An upright plate between a roller's two drums joins vibrator, frame and hoses.

- Datum: the drums' axis; U toward the machine's middle, V up.
- The drums' rims, 524 mm across, stand 50 mm apart.
- Vibrator case: halves clamp both faces within U = ±214. M12 at (0, -229), (±185, -115), (±128, -22), (±62, 90); 10 mm dowels at (±163, -62), true to 0.1 mm. Its oil room, two 168 mm circles about (±75, -127), passes through.
- Frame: 76.2 mm round bars cross at (±338, 255), 12 kN each. Its floor, at V = 338, comes down by up to 24 mm on rubber mounts.
- Scrapers: M12 at (±242, 183), (±302, 26).
- Eight 13 mm hoses, four lanes 17 mm apart in two layers 14.6 mm apart, come in at 52° above U and turn out to both drums, 140 mm or more from the axis. They arrive with fittings on.
- Hose covers, one on each face: M8 at (97, 214), (184, 146).
- Two 8 mm steel pipes, 32 mm apart, cross from drum to drum 148 mm from the axis, at 135° above U.
- A guard lies on the outer edge, U = -424, from V = 103 to 223. One M12 holds it at (-399, 78), square to a 45° edge.
- A towing point at the outer end.
- Stones, mud.
- 400 a year.

The hoses settle the thickness. Two layers of them take 14.6 + 13 = 27.6 mm, so I use 31.75 mm S355. It still leaves 9 mm to each drum.

The outline is profile-cut in one go, with the towing loop and the ears for the frame's bars as part of it. Each ear ends 50 mm from its bar's centre and is wider toward the disc; I count only 100 mm. Less the 78.2 mm hole and the screw's, that gives 12,000 / (21.8 x 31.75 - 10.9 x 8) = 20 MPa.

The hose slot is 84 mm wide and open to the outside, so hoses with their fittings can be laid in instead of threaded through. The disc itself has a radius of 252 mm and hides behind the drums' rims.

Plate is neither flat nor even enough for an oil seal. Both faces are ground to 31 mm, but only within the case's 428 mm. The dowel holes are drilled and then reamed 0.03 mm under the dowels, as a drill alone cuts too wide to hold them. The dowels align the two case halves. The bars' holes have 2 mm of play, and a tapped hole in each ear takes a screw that holds the bar for welding.

CAD program (FreeCAD, mm):

```python
"""Axle plate."""

from math import acos, cos, degrees, radians, sin, tan

import FreeCAD as App
import Part
from FreeCAD import Vector

T32 = 31.75
WELD_GAP = 0.1
BAR_PLAY = 2
TIGHT = 0.03
CLEAR = {3: 3.2, 5: 5.5, 6: 6.6, 8: 9, 10: 11, 12: 13.5, 16: 17.5}  # clearance holes
PITCH = {3: 0.5, 4: 0.7, 5: 0.8, 6: 1, 8: 1.25, 10: 1.5, 12: 1.75, 16: 2}
LINK_ANGLE = 135
LINK_R = 148
LINK_WINDOW = (64, 40, 12)
SCRAPER_ANGLE = 21
SCRAPER_BOLT = (291, 84)
AXLE_R, BAR_U, BAR_V, BAR_D, EAR_R = 252, 338, 255, 76.2, 50  # the ears' tops lie 33 under the frame's floor, of which weight, full torque and vibration take 24
AXLE_T, CASE_SEAT, BAR_SCREW_ANGLE = 31, 214, 12  # over the ground seats of the case halves, and their half width; a screw in each ear holds the bar for welding
GUARD_U = -424
GUARD_V = (103, 223)
GUARD_BEND = 8
GUARD_THREAD = (12, 24)
LOOP = [(-371, 35, 10), (-406, -30, 20), (-393, -62, 20), (-285, -102, 10)]
LOOP_EYE = [(-350, 22, 10), (-383, -38, 10), (-286, -74, 10), (-286, 10, 10)]
SLOT_ANGLE = 52
SLOT_START = 140
SLOT_W = 84
HOSE_COVER_BOLTS = (228, 55)
MODULE = 3
TEETH = 50
SHAFT_U, SHAFT_V = MODULE * TEETH / 2, -127
CAVITY_R = 84
WAIST = 120
CASE_BOLTS = [(0, -229), *((s * u, v) for u, v in ((185, -115), (128, -22), (62, 90)) for s in (1, -1))]
CASE_DOWELS = [(163, -62), (-163, -62)]
DOWEL = (10, 60)
Z = Vector(0, 0, 1)


def sind(angle):
    return sin(radians(angle))


def cosd(angle):
    return cos(radians(angle))


def tand(angle):
    return tan(radians(angle))


def polar(r, angle):
    return r * cosd(angle), r * sind(angle)


def point(angle, x, y):
    """The point (x, y), turned about the origin."""
    return App.Rotation(Z, angle).multVec(Vector(x, y, 0))


def outline(points):
    """A face through (x, y) or (x, y, corner radius), counter-clockwise."""
    tips = [Vector(p[0], p[1], 0) for p in points]
    corners = []
    for k, tip in enumerate(tips):
        if len(points[k]) < 3:
            corners.append((tip, tip))
            continue
        r = points[k][2]
        a = (tip - tips[k - 1]).normalize()
        b = (tips[(k + 1) % len(tips)] - tip).normalize()
        turn = a.getAngle(b)
        back = r * tan(turn / 2)
        middle = tip + (b - a).normalize() * (r * (1 / cos(turn / 2) - 1))
        corners.append((tip - a * back, middle, tip + b * back))
    edges = []
    for k, corner in enumerate(corners):
        edges.append(Part.LineSegment(corners[k - 1][-1], corner[0]).toShape())
        if len(corner) == 3:
            edges.append(Part.Arc(*corner).toShape())
    return Part.Face(Part.Wire(edges))


def oblong(length, width, r):
    x, y = length / 2, width / 2
    return [(x, -y, r), (x, y, r), (-x, y, r), (-x, -y, r)]


def slab(face, thickness):
    """Extrudes a face to both sides of the XY plane."""
    return face.translated(Vector(0, 0, -thickness / 2)).extrude(Vector(0, 0, thickness))


def bores(places, d):
    """Cylinders for holes through the plate."""
    return [Part.makeCylinder(d / 2, 2 * T32, Vector(p[0], p[1], -T32)) for p in places]


def tapped(d, depth, place, normal):
    """A blind tapped hole: the thread, three pitches of core hole and the drill's point."""
    core, deep = (d - PITCH[d]) / 2, depth + 3 * PITCH[d]
    section = [(0, 0), (0, -deep - core / tand(59)), (core, -deep), (core, -depth), (d / 2, -depth), (d / 2, 0), (0, 0)]
    face = Part.Face(Part.makePolygon([Vector(r, 0, z) for r, z in section]))
    hole = face.revolve(Vector(0, 0, 0), Z, 360)
    hole.Placement = App.Placement(place, App.Rotation(Z, normal))
    return hole


SCRAPER_HOLES = [point(angle, SCRAPER_BOLT[0], s * SCRAPER_BOLT[1]) for angle in (SCRAPER_ANGLE, 180 - SCRAPER_ANGLE) for s in (1, -1)]
GUARD_SEAT = (Vector(GUARD_U + 25, GUARD_V[0] - 25, 0), Vector(-1, -1, 0))
BAR_SEATS = [(Vector(BAR_U, BAR_V, 0), Vector(*polar(1, BAR_SCREW_ANGLE), 0)),
             (Vector(-BAR_U, BAR_V, 0), Vector(*polar(1, 180 - BAR_SCREW_ANGLE), 0))]
COVER_BOLTS = [point(SLOT_ANGLE, HOSE_COVER_BOLTS[0], s * HOSE_COVER_BOLTS[1]) for s in (1, -1)]


def lobes(r):
    """Two circles about the exciter shafts, blended at their waist."""
    angle = degrees(acos(SHAFT_U / WAIST))
    x, y, neck = SHAFT_U - r * cosd(angle), r * sind(angle), WAIST * sind(angle) - (WAIST - r)
    points = [(x, -y), (SHAFT_U + r, 0), (x, y), (0, neck), (-x, y), (-SHAFT_U - r, 0), (-x, -y), (0, -neck), (x, -y)]
    points = [Vector(u, SHAFT_V + v, 0) for u, v in points]
    return Part.Face(Part.Wire([Part.Arc(*points[k:k + 3]).toShape() for k in range(0, 8, 2)]))


def axle_blank():
    """The axle plate with the holes that run through it."""
    ear_top, ear_end = BAR_V + EAR_R, BAR_U + EAR_R
    inner = [(200, -130), (330, 0, 40), (330, 130, 60), (ear_end, 215, 40), (ear_end, ear_top, EAR_R), (200, ear_top), (0, AXLE_R - 20)]
    outer = [(-200, 280, 80), (-290, ear_top, 60), (-ear_end, ear_top, EAR_R), (-ear_end, GUARD_V[1] + 8, 12), (GUARD_U, GUARD_V[1] - 12, 10),
             (GUARD_U, GUARD_V[0], GUARD_BEND + 2), (GUARD_U + 53, GUARD_V[0] - 53), *LOOP, (-200, -102)]
    disc = Part.makeCylinder(AXLE_R, T32, Vector(0, 0, -T32 / 2))
    blank = disc.fuse(slab(outline(inner + outer), T32)).removeSplitter()

    window = outline(oblong(*LINK_WINDOW)).translated(Vector(0, LINK_R + 3, 0)).rotated(Vector(0, 0, 0), Z, LINK_ANGLE - 90)
    slot = outline([(SLOT_START, -SLOT_W / 2, 15), (600, -SLOT_W / 2), (600, 220), (270, 220), (270, SLOT_W / 2), (SLOT_START, SLOT_W / 2, 15)])
    slot = slot.rotated(Vector(0, 0, 0), Z, SLOT_ANGLE)
    for face in (lobes(CAVITY_R), outline(LOOP_EYE), window, slot):
        blank = blank.cut(slab(face, 2 * T32))

    holes = bores([bar + way * (BAR_PLAY / 2 - WELD_GAP) for bar, way in BAR_SEATS], BAR_D + BAR_PLAY)
    holes += bores(CASE_BOLTS + SCRAPER_HOLES, CLEAR[12])
    holes += bores(CASE_DOWELS, DOWEL[0] - TIGHT)
    holes += bores(COVER_BOLTS, 8)
    return blank.cut(holes)


plate = axle_blank()
for z in (AXLE_T / 2, -AXLE_T / 2 - T32):
    plate = plate.cut(Part.makeBox(2 * CASE_SEAT, AXLE_R + 1 + BAR_V + EAR_R, T32, Vector(-CASE_SEAT, -AXLE_R - 1, z)))
plate = plate.cut(tapped(*GUARD_THREAD, *GUARD_SEAT))
for bar, way in BAR_SEATS:
    plate = plate.cut(Part.makeCylinder(4, EAR_R - BAR_D / 2 + 1, bar + way * (BAR_D / 2), way))

result = plate.removeSplitter()
Part.show(result)
```
